The lid closes the electronics box of a palm-sized walking robot and carries all that is in it. Take the centre of its top face as datum. A frame stands on top, held by M1.6 screws at x = ±7, y = ±15. A circuit board hangs with its back 9.5 mm down, on M1.6 screws at x = ±22.5, y = ±9, and its cell reaches up to 4 mm below the datum. The box measures 78.6 × 43.6 mm inside, with 9.3 mm corners and 0.7 mm walls, and has screw seats at x = ±37, 17.6 mm down. A 5.4 mm slot in its +y wall, centred at x = −7, must be closed down to 11.15 mm. Six leads of 0.45 mm leave near each corner, at x = ±30. About 22 g hangs here, and a USB plug at x = 8 pushes the board along y with up to 35 N. Five are made a year.

Everything hangs from this piece, so that the box can be a bare cover. It is resin-printed in one, since posts, clips and ribs would otherwise be separate parts.

The plate is only 0.7 mm thick. Ribs 1.9 mm deep join the posts and pillars and carry their load toward the frame, and they still clear the cell by 1.4 mm. Four 3.2 mm posts hold the board. Shared evenly, the plug's 35 N would put 8.75 N on each. But it pushes 8 mm off their middle, and this moment of 280 N mm adds 280 × 22.5 / (4 × (22.5² + 9²)) = 2.7 N to each of the two posts on its side. These see 11.4 × 8.8 / 3.2 = 31 MPa at their solid roots. Two longer pillars reach the box's seats.

At each corner a notch of 3.6 × 1.4 mm lets out six leads in one row, and a clip with a 0.6 mm gap keeps them in it. The gap leaves a lead 0.15 mm of play, so the clip doesn't grip, and a pull would reach the plug on the board; a dab of neutral-cure silicone in the clip must take it. A 5 mm wide tongue fills the box's slot with 0.2 mm to spare on each side. Since only one wall has a slot, the box fits one way round.

The model, in FreeCAD:

```python
"""Lid."""

import FreeCAD as App
import Part
from FreeCAD import Vector

PLAY = 0.2                          # between printed faces that slide
SNUG = 0.1                          # round a part that is only located
LEAD_IN = 0.3
CASE_L = 5
CASE_PILOT, M16_CLEAR = 1.35, 1.8
SADDLE_SCREW_X, SADDLE_SCREW_Y = 7, 15
BOX_L, BOX_W, BOX_H, BOX_R, BOX_Z = 80, 45, 20, 10, 55
LID_Z = BOX_Z + BOX_H
WALL = 0.7
LID_T = 0.7
RIB_H = 1.9
NOTCH_X, NOTCH_L, NOTCH_DEPTH = 30, 3.6, 1.4
NOTCH_Y = BOX_W / 2 - WALL - PLAY - NOTCH_DEPTH
CLIP_GAP, CLIP_T, CLIP_H = 0.6, 0.6, 1.2
PILLAR_X = 37
PILLAR_D = 3.2
PILLAR_SEAT = 2.4
BOARD_T = 0.8
BOARD_HOLES, BOARD_DROP = (45, 18), 9.5             # its back lies this far under the lid's top
ON_BOARD = App.Placement(Vector(0, 0, LID_Z - BOARD_DROP - BOARD_T), App.Rotation(Vector(0, 1, 0), 180))
SWITCH_AT, SWITCH, KNOB, SWITCH_THROW = (7, 18.8), (8.6, 4.4, 4.7), (2, 4, 2), 2
KNOB_AT = ON_BOARD.multVec(Vector(*SWITCH_AT, SWITCH[2] / 2))
KNOB_SLOT = (KNOB[0] + SWITCH_THROW + 1.4, KNOB[2] + 1)


def block(length, width, height, x=0, y=0, top=0):
    """Box centred on x and y that hangs down from top."""
    return Part.makeBox(length, width, height, Vector(x - length / 2, y - width / 2, top - height))


def round_corners(box, radius):
    """Box with its upright edges rounded."""
    return box.makeFillet(radius, [e for e in box.Edges if e.BoundBox.ZLength > LID_T / 2])


length, width = BOX_L - 2 * WALL - 2 * PLAY, BOX_W - 2 * WALL - 2 * PLAY
plate = round_corners(block(length, width, LID_T), BOX_R - WALL - PLAY)
notches = [round_corners(block(NOTCH_L, 2 * NOTCH_DEPTH, LID_T, x, y), 0.6)      # the leads leave here
           for x in (-NOTCH_X, NOTCH_X) for y in (-width / 2, width / 2)]
plate = plate.cut(notches)

# Ribs carry the weight of board and box to the frame on top, and take the push of the USB plug
added = []
for side in (-1, 1):
    added.append(block(2 * PILLAR_X + WALL, WALL, RIB_H, 0, side * BOARD_HOLES[1] / 2, -LID_T))
    added.append(block(WALL, BOARD_HOLES[1], RIB_H, side * PILLAR_X, 0, -LID_T))
    added.append(block(WALL, 2 * NOTCH_Y, RIB_H, side * BOARD_HOLES[0] / 2, 0, -LID_T))

# Two pillars down to the box's floor, and four posts for the board
holes = []
pillars = [(x, 0) for x in (-PILLAR_X, PILLAR_X)]
posts = [(x * BOARD_HOLES[0] / 2, y * BOARD_HOLES[1] / 2) for x in (-1, 1) for y in (-1, 1)]
for drop, pattern in ((BOX_H - PILLAR_SEAT, pillars), (BOARD_DROP, posts)):
    for x, y in pattern:
        foot = Vector(x, y, -drop)
        added.append(Part.makeCylinder(PILLAR_D / 2, drop, foot))
        holes.append(Part.makeCylinder(CASE_PILOT / 2, CASE_L, foot))
        holes.append(Part.makeCone(CASE_PILOT / 2 + LEAD_IN, CASE_PILOT / 2, LEAD_IN, foot))

# Under each notch a clip keeps the leads in a row
corner = Vector(NOTCH_X - NOTCH_L / 2 - WALL, NOTCH_Y - CLIP_T, -LID_T - CLIP_H)
clip = Part.makeBox(NOTCH_L + PLAY, CLIP_GAP + 2 * CLIP_T, CLIP_H, corner)
clip = clip.cut(Part.makeBox(NOTCH_L, CLIP_GAP, CLIP_H, corner + Vector(WALL, CLIP_T, 0)))
clips = [clip, clip.mirror(Vector(0, 0, 0), Vector(1, 0, 0))]
clips += [c.mirror(Vector(0, 0, 0), Vector(0, 1, 0)) for c in clips]
added += clips

# A tongue fills the box's slot above the switch's knob, and lets the box go on one way round only
tip, inner = KNOB_AT.z + KNOB_SLOT[1] / 2 - LID_Z, BOX_W / 2 - WALL
half = KNOB_SLOT[0] / 2 - PLAY
profile = [(BOX_W / 2, 0), (NOTCH_Y, 0), (NOTCH_Y, -LID_T), (inner, tip), (BOX_W / 2, tip), (BOX_W / 2, 0)]
outline = Part.makePolygon([Vector(KNOB_AT.x - half, y, z) for y, z in profile])
tongue = Part.Face(outline).extrude(Vector(2 * half, 0, 0))
tongue = tongue.makeChamfer(LEAD_IN, [e for e in tongue.Edges
                                      if e.BoundBox.ZMax < tip + SNUG and e.BoundBox.YLength > SNUG])
added.append(tongue)

# Holes for the frame's screws
for x in (-SADDLE_SCREW_X, SADDLE_SCREW_X):
    for y in (-SADDLE_SCREW_Y, SADDLE_SCREW_Y):
        holes.append(Part.makeCylinder(M16_CLEAR / 2, LID_T, Vector(x, y, -LID_T)))

lid = plate.multiFuse(added).removeSplitter()
result = lid.cut(holes).removeSplitter()
Part.show(result)
```
